- Top plate of a tractor's steering fork. It joins two legs to the kingpin and closes the gear housing from below.
- Datum: the kingpin's axis; heights above ground.
- Above: a steering gear with its underside at 429 mm. Six M10 screws come down through it on a 96 mm circle, the first at 30°, and reach 16 mm below it. A 40 mm spigot reaches 13 mm below it.
- Below: the tyre's top at 400 mm. Two welded legs, 15.9 mm thick and 116 mm wide, inner faces 88 mm to each side.
- Round it: a rubber wiper, bore 251.4 mm, between 410 and 414 mm height.
- Braking: the right leg brings 1,130 N m and the left 390, about a line parallel to the wheel's axle at the plate's underside.
- Turns ±60°, in grease above and road dirt below. 40 a year.

There are 29 mm between gear and tyre. A plate of 19.05 mm leaves 10 mm over the tyre and gives the M10 screws 16 mm of thread, so no nuts are needed where the tyre runs.

In a stop each leg twists the plate on its way to the screws. At the right leg's inner face the plate is 180 mm wide, so 1,130 N m over 180 × 19.05² / 3 mm³ gives 52 MPa in shear. S355 carries that with room for the weld's notch.

The outline is a full circle of 252 mm. It covers the legs' outer corners, at 119 mm radius, and its edge runs in the wiper. A wiper bore of 251.4 mm gives only 0.3 mm of squeeze when centred. That isn't enough: the loose middle hole lets the plate sit 0.2 mm to one side, and a laser cut that is 0.5 mm small across takes another 0.25 mm, which leaves a gap of 0.15 mm for the dirt. So the wiper's designer is asked for a bore of 250 mm, and the plate keeps its 252 mm. The squeeze is then 1 mm when centred, and 1 − 0.2 − 0.25 = 0.55 mm where the plate stands furthest from the rubber.

The outline and the middle hole are laser cut from flat plate. The six screw holes are too narrow for a clean laser cut through 19 mm, so they are drilled 8.5 mm and tapped M10; the program shows them at the thread's 10 mm. The middle hole is 40.4 mm, loose on the spigot. The gear does the centring, and the crown is a welded part that may pull a little.

The part in CadQuery (millimetres):

```python
"""Fork crown. The origin is on the kingpin's axis at the plate's underside, 410 mm above ground; x points aft."""

import cadquery as cq

HEAVY = 19.05
CROWN_R = 126
SPIGOT = 40

result = (
    cq.Workplane("XY")
    .circle(CROWN_R)  # it closes the gear housing from below
    .circle((SPIGOT + 0.4) / 2)
    .polarArray(48, 30, 360, 6)
    .circle(10 / 2)
    .extrude(HEAVY)
)
```
